An indoor delivery robot stands on four swivel casters, each taller than the space under its 8 mm steel base plate. This part holds one caster above an opening in that plate.

Datum: the swivel axis and the plate's top face; y points to the robot's centre.
- Caster: 60 x 60 mm plate, four 6.6 mm holes on 45 x 45, its top face 43 mm above the datum. Fork and wheel sweep a 53 mm radius; the wheel's axle trails the swivel axis by 20 mm.
- Base plate: opening 110 mm wide, M6 threads at x ±72, y -4 and 16.
- Two 14 mm hexagon pillars with M4 threads stand on top at x ±35.3, y 37.4 and carry a plastic cover. Their length will be set to suit.
- Nothing may reach more than 36 mm outboard of the axis.
- Load: up to 400 N upward from the caster.
- Dry floors, wet wiping nearby. 4,000 a year.

The caster pushes up and the base plate hangs from this part, so it is a bridge with its feet screwed down. I fold it from 3 mm S235: a flat top, two walls and two feet. One laser blank and four bends need no welding, and zinc plating covers the damp.

The walls stand 116 mm apart inside, which leaves 5 mm beside the sweeping wheel. The load comes up through the wheel, 20 mm off the swivel axis. With the wheel swung toward one wall, that wall takes 400 N x 78 / 116 = 269 N. Taken as a simple beam, the top then sees 269 N x 35.5 mm = 9.5 N m at the caster's bolts. There it is 76 mm wide, less two holes, which gives about 101 MPa against a yield of 235.

Walls and feet are 40 mm wide, enough for two M6 screws 20 mm apart in each foot. The top runs on inward to y 45 to take the two pillars, whose screws come from below. The outboard end stops at 31 mm, and its corners are cut back.

CAD program (CadQuery, mm):

```python
"""Caster seat."""

import math
import cadquery as cq

SIDES = (-1, 1)
CLEAR = {3: 3.4, 4: 4.5, 5: 5.5, 6: 6.6, 8: 9}  # ISO 273 clearance holes
PILLAR_CIRCLE, PILLAR_SPREAD = 170, 12  # radius; degrees to each side of a caster
PLATE_TOP = 42
CASTER_X = 126
CASTER_Y = 160
CASTER_HEIGHT = 85
CASTER_BOLTS = 45
CASTER_CIRCLE = math.hypot(CASTER_X, CASTER_Y)
SEAT_T, SEAT_WIDTH, SEAT_SPAN, SEAT_LENGTH, SEAT_BOLTS = 3, 62, 116, 160, (144, 20, 0, 6)


def polar(radius, degrees):
    """A place in plan, by its angle from straight ahead."""
    return radius * math.sin(math.radians(degrees)), -radius * math.cos(math.radians(degrees))


def grid(dx, dy, x=0, y=0):
    return [(x + i * dx / 2, y + j * dy / 2) for j in SIDES for i in SIDES]


def both_sides(half):
    """Corners of an outline that is symmetric about u = 0."""
    return [*half, *((-u, v) for u, v in reversed(half))]


rise, (u, v) = CASTER_HEIGHT - PLATE_TOP, polar(PILLAR_CIRCLE, PILLAR_SPREAD)
inner, outer = SEAT_SPAN / 2, SEAT_SPAN / 2 + SEAT_T  # faces of the upright legs

# bent sheet; the inside radius is one thickness
sheet = (
    cq.Workplane("XZ", origin=(0, SEAT_WIDTH, 0))
    .polyline(both_sides([(-inner, rise), (-inner, 0), (-SEAT_LENGTH / 2, 0),
                          (-SEAT_LENGTH / 2, SEAT_T), (-outer, SEAT_T), (-outer, rise + SEAT_T)]))
    .close()
    .extrude(2 * SEAT_WIDTH)
)
sheet = (
    sheet.edges("|Y")
    .filter(lambda e: abs(e.Center().x) < outer + 1 and SEAT_T - 0.1 < e.Center().z < rise + 0.1)
    .fillet(SEAT_T)
)
sheet = (
    sheet.edges("|Y and (<Z or >Z)")
    .filter(lambda e: abs(e.Center().x) < outer + 1)
    .fillet(2 * SEAT_T)
)

# outline in plan
ear, (front, back) = SEAT_SPAN / 2 - 10, (SEAT_BOLTS[3] + s * SEAT_BOLTS[1] for s in SIDES)
outline = (
    cq.Workplane("XY", origin=(0, 0, -10))
    .polyline(both_sides([(SEAT_WIDTH / 2, -SEAT_WIDTH / 2), (ear, front), (SEAT_LENGTH / 2, front),
                          (SEAT_LENGTH / 2, back), (ear, back), (ear, v + CASTER_CIRCLE + 8)]))
    .close()
    .extrude(rise + SEAT_T + 20)
)
outline = (
    outline.edges("|Z")
    .filter(lambda e: abs(e.Center().x) < ear + 1 and e.Center().y < front + 0.1)
    .fillet(4)
)
outline = (
    outline.edges("|Z")
    .filter(lambda e: abs(e.Center().x) < ear + 1 and abs(e.Center().y - back) < 0.1)
    .fillet(3)
)
outline = outline.edges("|Z and (<X or >X or >Y)").fillet(8)

seat = (
    sheet.intersect(outline)
    .faces(">Z")
    .workplane(origin=(0, 0, 0))
    .pushPoints(grid(*SEAT_BOLTS) + grid(CASTER_BOLTS, CASTER_BOLTS))
    .hole(CLEAR[6])
    .pushPoints([(s * u, v + CASTER_CIRCLE) for s in SIDES])
    .hole(CLEAR[4])
)

result = seat
```
